- Insulating slide, 2 mm stroke towards +x. Datum: mid-product on the contact axis; z up, mm, at rest.
- Three copper bridges, 1.52 thick, ends 6.5 high, waists 5.2 high; front seats at x -12.305, -0.805, 10.695. Springs behind: 3.4 diameter, 4 long.
- Two signal bridges, 0.61 thick, ends 3.4 high, waists 2.4, back to back on one spring; seats at x -18.925 and -23.345. All five waists are 4.4 long across the slide.
- Frame slots at x ±22.5 to ±23.7: 4.3 wide, floor z -5.75. Base underside z 4; its groove: 4.4 wide, roof z 5.3.
- Forks at y ±10.5 to ±11.26 push at x 1, z -4.4 with up to 30 N, shock included.
- Return spring, 3.8 diameter, bears at x 22, z 1.7.
- Coil top z -6.55; fixed terminals outside y ±2.9, down to z -2.4. Power lugs with their contacts fill x -10.2 to -8.0, 1.3 to 3.5 and 12.8 to 15.0.
- Arcs nearby; 75 g; 20,000 yearly.

The slide must insulate five bridges beside arcs and keep its 1.1 mm fins intact under shock. Flame-retardant PBT-GF30 suits both, and injection moulding forms all four windows, one of them shared by the signal bridges, in one pull across the slide.

A 4 mm wide spine fits between the lugs. Its rail runs in the frame slots and two shoes run in the base groove, so it is guided low and high. Each window has a tall entry, 6.8 mm for the power bridges; a bridge goes in sideways there, then slides until its waist is captured in the 5.4 mm part. Pegs centre the power springs and the return spring.

Fins part the poles, and a 19 mm wide floor screens the coil.

Plastic prongs would wear at the forks, so the carrier is moulded round a 1.5 x 24 mm steel pin. A sheath supports it to y ±9.5. With 15 N a side at 1.4 mm, it bends at 21/0.33 = 64 MPa.

The part in CadQuery (millimetres):

```python
"""Carrier. The insulating slide that holds the five bridges.

The origin lies in the middle of the floor's thickness, 4.8 mm below the brief's datum on the contact axis; x and y agree.
Constants that end in _Z count from the underside of the product's can.
"""

import cadquery as cq

CAN_H = 43.3
RIM_GAP = 0.2
SPIGOT_H = 1.5
GROOVE_H = 1.3
BASE_Z = CAN_H + RIM_GAP - SPIGOT_H
POLE_X = -9
POLE_PITCH = 11.5
MAIN_T = 1.21
MAIN_W = 6.5
AUX_T = 0.61
POLES = [POLE_X + i * POLE_PITCH for i in range(3)]
CONTACT_SPRING = (0.5, 3.4, 3, 4.25, 4)  # 2.8 N on each closed contact
AUX_SPRING = (0.25, 2.1, 4, 3.8, 2.6)  # 0.8 N on each closed contact
CONTACT_Z, GAP, STROKE = 38, 1.5, 2
TIP_H = 0.6
BRIDGE_T = 1.52
WAIST_H = 5.2
PEG_D = 2.2
PEG_H = 0.6
BRIDGE_BACK = MAIN_T / 2 + 2 * TIP_H + GAP + BRIDGE_T  # from a lug's middle to the back of its bridge
WINDOWS = [x - BRIDGE_BACK - CONTACT_SPRING[4] for x in POLES]  # the rear wall of each in the carrier
AUX_GAP = 1.4
AUX_WALL = 1.1
AUX_BRIDGE_W = 3.4
AUX_WAIST_H = 2.4
AUX_FOLLOW = STROKE - AUX_GAP
MAKE_X = WINDOWS[0] - AUX_WALL  # the face of each bridge
BREAK_X = MAKE_X - 2 * AUX_T - AUX_SPRING[4]
CARRIER_Z, FLOOR_T, FLOOR_W, FIN_T, FIN_H, ROOT_R, DRAFT = 33.2, 1.2, 19, 1.1, 8.4, 0.4, 0.6
SPINE_W, SPINE_H, SHOE_L, SLIDE_PLAY, WAIST_PLAY = 4, 9.5, 3, 0.3, 0.2
RAIL_DROP, RAIL_H, RAIL_ENDS, ENTRY_L, AUX_ENTRY_L = 0.8, 3, (-26.5, 24), 3.1, 1.2
DRIVE_X, DRIVE_Z, DRIVE_D, DRIVE_L, DRIVE_BOSS_D = 1, 33.6, 1.5, 24, 3.4  # the steel pin that the forks push
POST_X, POST_T, RETURN_Z, RETURN_PEG_D = 22, 2, 39.7, 2.6
CARRIER_END = WINDOWS[-1] + POLE_PITCH

contact, shoe_top = CONTACT_Z - CARRIER_Z, BASE_Z + GROOVE_H - SLIDE_PLAY / 2 - CARRIER_Z
break_seat = BREAK_X - AUX_FOLLOW

# Floor, fins between the poles, and the sheath of the drive pin
outline = [(WINDOWS[0], -FLOOR_T / 2), (CARRIER_END, -FLOOR_T / 2)]
for x in reversed(WINDOWS):
    right = x + POLE_PITCH
    if x != WINDOWS[-1]:
        outline.append((right, FLOOR_T / 2))
    outline += [(right, FIN_H), (right - FIN_T, FIN_H), (right - FIN_T, FLOOR_T / 2)]
outline += [(WINDOWS[0], FLOOR_T / 2), outline[0]]
comb = (
    cq.Sketch()
    .polygon(outline)
    .vertices(cq.selectors.BoxSelector((WINDOWS[0] + FIN_T, 0, -1), (CARRIER_END, FLOOR_T, 1)))
    .fillet(ROOT_R)
)
sheath = (
    cq.Workplane("XZ", origin=(DRIVE_X, 0, DRIVE_Z - CARRIER_Z))
    .circle(DRIVE_BOSS_D / 2)
    .extrude(FLOOR_W / 2, taper=DRAFT)
)
carrier = (
    cq.Workplane("XZ")
    .placeSketch(comb)
    .extrude(FLOOR_W / 2, taper=DRAFT)
    .union(sheath)
    .mirror("XZ", union=True)
)

# The rail carries the auxiliary head, the spine with its two shoes, and the return spring's post
rail_top = RAIL_H - RAIL_DROP
spine = (
    cq.Workplane("XZ", origin=(0, SPINE_W / 2, 0))
    .polyline([
        (RAIL_ENDS[0], -RAIL_DROP),
        (RAIL_ENDS[1], -RAIL_DROP),
        (RAIL_ENDS[1], rail_top),
        (POST_X, rail_top),
        (POST_X, FIN_H),
        (POST_X - POST_T, FIN_H),
        (POST_X - POST_T, rail_top),
        (CARRIER_END, rail_top),
        (CARRIER_END, shoe_top),
        (CARRIER_END - SHOE_L, shoe_top),
        (CARRIER_END - SHOE_L, SPINE_H),
        (MAKE_X + SHOE_L, SPINE_H),
        (MAKE_X + SHOE_L, shoe_top),
        (MAKE_X, shoe_top),
        (MAKE_X, FIN_H),
        (break_seat - AUX_WALL, FIN_H),
        (break_seat - AUX_WALL, rail_top),
        (RAIL_ENDS[0], rail_top),
    ])
    .close()
    .extrude(SPINE_W)
    .edges(cq.selectors.BoxSelector(
        (RAIL_ENDS[0] - 1, -1, rail_top - 0.1), (RAIL_ENDS[1] + 1, 1, rail_top + 0.1)
    ))
    .fillet(ROOT_R)
)


def opening(x, length, height):
    return cq.Workplane("XY", origin=(x, 0, contact)).box(length, 2 * SPINE_W, height)


# A bridge enters where its window is tall, and slides on to its seat
for x in WINDOWS:
    seat_l = CONTACT_SPRING[4] + BRIDGE_T
    spine = spine.cut(opening(x + seat_l / 2, seat_l, WAIST_H + WAIST_PLAY))
    spine = spine.cut(opening(x + ENTRY_L / 2, ENTRY_L, MAIN_W + SLIDE_PLAY).edges("|Y").fillet(ROOT_R))
aux_x = (break_seat + MAKE_X) / 2
spine = spine.cut(opening(aux_x, MAKE_X - break_seat, AUX_WAIST_H + WAIST_PLAY))
spine = spine.cut(opening(aux_x, AUX_ENTRY_L, AUX_BRIDGE_W + SLIDE_PLAY).edges("|Y").fillet(ROOT_R))
carrier = carrier.union(spine)

for x, z, d in [*[(x, CONTACT_Z, PEG_D) for x in WINDOWS], (POST_X, RETURN_Z, RETURN_PEG_D)]:
    carrier = carrier.union(
        cq.Workplane("YZ", origin=(x, 0, z - CARRIER_Z)).circle(d / 2).extrude(PEG_H)
    )
carrier = carrier.cut(
    cq.Workplane("XZ", origin=(DRIVE_X, DRIVE_L / 2, DRIVE_Z - CARRIER_Z))
    .circle(DRIVE_D / 2)
    .extrude(DRIVE_L)
)

result = carrier
```
